Two of these side bars join the halves of a disc brake's caliper, one on each side. Measure from the disc's face under the shoe's centre: x runs outward from the hub, z toward the air cylinder.

- The cylinder's base plate has its underside at z = 94 and is 89.8 mm wide. The bar is joined to it for good.
- The air cylinder hangs under that plate. It is 65.5 mm square about x = 0 and 65 mm long.
- The anvil behind the disc is 58 mm wide and lies from z = −33.5 to −17.6. It comes off for service, and has M8 threads in its sides at x = 15 and 35, z = −25.6.
- The disc fills z = 0 to −7.9 and ends at x = 15; its stop tooth sweeps out to x = 29.
- A polyurethane buffer with an M8 stud, 13 mm long, sits on the inner side at x = 52, z = −2.

The brake pulls each bar with 880 N in line with x = 0. At the end stop the buffer pushes sideways with about 14 kN, while the stop lever's pin pulls the anvil the other way with 6.7 kN. A passing link needs the far outer corner: stay inside a line from (45, −38) to (73, −15). The yearly need is 200.

The bar has to go round the disc's edge, so it is an L, laser-cut from 15.9 mm S355 plate. Its upright runs from x = 34 to 70. That clears the sweeping tooth by 5 mm and the cylinder by just over 1 mm, and ends at z = 94, bevelled for the weld to the base.

The hook reaches in to x = 6 behind the disc, 7.7 mm from its face, and carries two 9 mm holes for the anvil's screws. They are drilled in line through both bars. The inner corner has a 3 mm radius. The heel is cut away by 28 × 20 mm for the passing link.

The end stop sets the thickness, not the brake. The anvil hangs on the two bars alone, so they carry the stop's force up to the base. With their upper ends held fast and the anvil's joints taken as hinges, the pushed bar sees 350 N·m at the weld and the other bar 195 N·m. From this sideways bending alone the pushed bar has about 230 MPa at the weld, and 165 MPa beside the M8 buffer hole. In 12.7 mm plate it would be 360 MPa at the weld, past the steel's yield.

A square upper end couldn't be welded soundly. Its outer face is flush with the base's edge, which leaves no room for a fillet, and a fillet inside alone would be prised open by the 195 N·m. So the end has a 7 mm bevel at 45° along both its outer and its inner edge, ground after cutting and filled flush with weld. Only 1.9 mm in the middle of the thickness stays unwelded. That takes less than 1% off the section's strength in bending, so the 230 MPa holds for the weld too. A bevel on the outer edge alone would make left and right bars; with two, the same bar fits either side. The edge toward the cylinder stays bare.

CAD program (FreeCAD, mm):

```python
"""Brake bar. Its x and y here are the brief's x and z; its thickness lies along z."""

import FreeCAD as App
import Part
from FreeCAD import Vector

PLATE_8 = 7.94
PLATE_16 = 15.88
CLEAR = {4: 4.5, 5: 5.5, 6: 6.6, 8: 9, 10: 11, 12: 13.5, 16: 18}  # clearance holes
BRAKE_LEN = 65
BRAKE_WH = 8
BRAKE_GAP = 2
ANVIL_GAP = 0.2
LINING_T = 4
SHOE_H = 15
BRAKE_REACH = BRAKE_GAP + LINING_T + SHOE_H + BRAKE_WH + BRAKE_LEN
BAR_T = PLATE_16
ANVIL_T = PLATE_16
DISC_T = PLATE_8
BAR_FROM = 34
BAR_TO = 70
BAR_UNDER = 2
BAR_NOSE, BAR_HEEL = 6, (28, 20)
BAR_BEVEL = 7  # for the weld to the base; on both faces, so that the bar fits either side
ANVIL_SCREWS = (15, 35)
PAD_H = 4
PAD_ADJUST = 1.5
PAD_Z = -DISC_T - ANVIL_GAP - LINING_T
ANVIL_Z = PAD_Z - PAD_H - PAD_ADJUST - ANVIL_T
STOP_BUFFER_AT = (52, -2)

foot, hook = ANVIL_Z - BAR_UNDER, ANVIL_Z + ANVIL_T + BAR_UNDER
points = [(BAR_NOSE, foot), (BAR_TO - BAR_HEEL[0], foot), (BAR_TO, foot + BAR_HEEL[1]), (BAR_TO, BRAKE_REACH),
          (BAR_FROM, BRAKE_REACH), (BAR_FROM, hook), (BAR_NOSE, hook)]
outline = Part.makePolygon([Vector(x, y, 0) for x, y in points + points[:1]])
bar = Part.Face(outline).extrude(Vector(0, 0, BAR_T))

corner = Vector(BAR_FROM, hook, BAR_T / 2)
bar = bar.makeFillet(3, [e for e in bar.Edges if e.CenterOfMass.distanceToPoint(corner) < 0.01])

holes = [Part.makeCylinder(CLEAR[8] / 2, BAR_T, Vector(x, ANVIL_Z + ANVIL_T / 2, 0)) for x in ANVIL_SCREWS]
holes.append(Part.makeCylinder(8 / 2, BAR_T, Vector(*STOP_BUFFER_AT, 0)))  # M8 for the buffer
bar = bar.cut(holes)

top_edges = [e for e in bar.Edges
             if abs(e.CenterOfMass.y - BRAKE_REACH) < 0.01 and abs(e.CenterOfMass.z - BAR_T / 2) > 1]
bar = bar.makeChamfer(BAR_BEVEL, top_edges)

result = bar
Part.show(result)
```
